A paint valve and its hoses stick out through the front of a spray head's hood. They need a cover that comes off for service. x points forward, y across, z up from the ground.

- Hood front: flat face at x = 209, open from y = -78 to 104 and from its lower edge at z = 99 up to z = 258. The hood's top is at z = 270.
- M4 threads in that face at y = -91 and 117, at z = 114, 160, 206 and 252. They sit in welded sheet and may be 0.3 mm out.
- The valve's shelf reaches x = 258 between y = -21 and 47. An 8 mm hose bends round at (228, 54), a 6 mm hose at (222, -52).
- Paint mist gets in and must run out again.
- Groundstaff handle it with bare hands.

Yearly need: 200.

At 200 a year a folded sheet cover needs no mould. It is 2 mm 5052, laser-cut and folded from one blank, with the corners between top and slanted sides welded, then tumbled to take the sharp edges off and powder coated.

The front panel stands at x = 278, which leaves 18 mm inside to the valve's shelf. Only the middle needs that depth, so the sides slant back to the hood and still clear both hoses. They end in 20 mm flanges that lie on the hood's face and carry the eight screws.

The holes are 5.2 mm for M4, as the threads may be out of place. The top lies at z = 268, 2 mm below the hood's own top. Its back edge reaches x = 209.5, which is 1.5 mm past the flanges' outside. If it ended level with them, at x = 211, it would leave a slit 2 mm wide and about 180 mm long at the hood's face, where water runs in above the valve. The last 0.5 mm is left for folding tolerance and powder. The bottom stays open, so paint and wash water run out.

The model, in FreeCAD:

```python
"""Valve cover."""

from math import tan

import FreeCAD as App
import Part
from FreeCAD import Vector

SKIN = 2
SEAM_GAP = 0.2  # root gap of a welded corner
LOOSE_M4 = 5.2  # where the threads lie in welded or folded work
HOOD_FRONT = 209
HOOD_Z = 99
HOOD_TOP = 270
BULGE_X, BULGE_ROOT, BULGE_FLAT, BULGE_FLANGE = 278, (-80, 106), (-25, 52), 20
BULGE_SCREW_Z = (114, 160, 206, 252)
UP = Vector(0, 0, 1)
EAST = Vector(1, 0, 0)
NORTH = Vector(0, 1, 0)
SIDES = (-1, 1)

RADIUS = SKIN  # inside the bends
RELIEF = SKIN / 2  # at the bend ends where three panels meet


def plate(points, z0, z1):
    """A flat-bottomed prism on a plan outline."""
    points = [p + UP * z0 for p in points]
    return Part.Face(Part.makePolygon(points + points[:1])).extrude(UP * (z1 - z0))


def bend(centre, u, v, run):
    """A bend about the given centre, from the direction u to the direction v, as long as run."""
    middle = (u + v).normalize()
    r, outer = RADIUS, RADIUS + SKIN
    section = Part.Wire([
        Part.Arc(centre + u * outer, centre + middle * outer, centre + v * outer).toShape(),
        Part.LineSegment(centre + v * outer, centre + v * r).toShape(),
        Part.Arc(centre + v * r, centre + middle * r, centre + u * r).toShape(),
        Part.LineSegment(centre + u * r, centre + u * outer).toShape(),
    ])
    return Part.Face(section).extrude(run)


BULGE_SCREWS = [(y + s * BULGE_FLANGE / 2 + s, z) for y, s in zip(BULGE_ROOT, SIDES) for z in BULGE_SCREW_Z]

x, top = HOOD_FRONT + SKIN, HOOD_TOP - 2
plan = [
    Vector(x, BULGE_ROOT[0] - BULGE_FLANGE, 0),
    Vector(x, BULGE_ROOT[0], 0),
    Vector(BULGE_X, BULGE_FLAT[0], 0),
    Vector(BULGE_X, BULGE_FLAT[1], 0),
    Vector(x, BULGE_ROOT[1], 0),
    Vector(x, BULGE_ROOT[1] + BULGE_FLANGE, 0),
]
top_back = HOOD_FRONT + 0.5  # past the flanges' outside, to close on the hood; the gap is for folding tolerance and powder
top_front = BULGE_X - RADIUS - SKIN
front_top = top - RADIUS - SKIN

ways = [(b - a).normalize() for a, b in zip(plan, plan[1:])]
normals = [way.cross(UP) for way in ways]
pieces = []

# Upright bends: the flanges bend outward, the front corners inward
backs = [0]
for k in range(1, 5):
    at_front = k in (2, 3)
    reach = -RADIUS - SKIN if at_front else RADIUS
    back = abs(reach) * tan(ways[k - 1].getAngle(ways[k]) / 2)
    backs.append(back)
    centre = plan[k] - ways[k - 1] * back + normals[k - 1] * reach + UP * HOOD_Z
    side = 1 if at_front else -1
    end = (front_top if at_front else top) - RELIEF
    pieces.append(bend(centre, normals[k - 1] * side, normals[k] * side, UP * (end - HOOD_Z)))
backs.append(0)

# Upright panels
for k in range(5):
    a = plan[k] + ways[k] * backs[k]
    b = plan[k + 1] - ways[k] * backs[k + 1]
    inward = normals[k] * -SKIN
    pieces.append(plate([a, b, b + inward, a + inward], HOOD_Z, front_top if k == 2 else top))


def seam(k, x):
    """The point at x on the top's edge along the sloping panel k."""
    p = plan[k] - normals[k] * (SKIN + SEAM_GAP)
    return p + ways[k] * ((x - p.x) / ways[k].x)


# Top, bent from the front panel and welded to the sloping ones
pieces.append(plate([seam(1, top_back), seam(1, top_front), seam(3, top_front), seam(3, top_back)], top - SKIN, top))
y0 = BULGE_FLAT[0] + backs[2] + RELIEF
y1 = BULGE_FLAT[1] - backs[3] - RELIEF
pieces.append(bend(Vector(top_front, y0, front_top), EAST, UP, NORTH * (y1 - y0)))

cover = pieces[0].multiFuse(pieces[1:]).removeSplitter()
holes = [Part.makeCylinder(LOOSE_M4 / 2, SKIN, Vector(HOOD_FRONT, y, z), EAST) for y, z in BULGE_SCREWS]
cover = cover.cut(holes)

result = cover
Part.show(result)
```
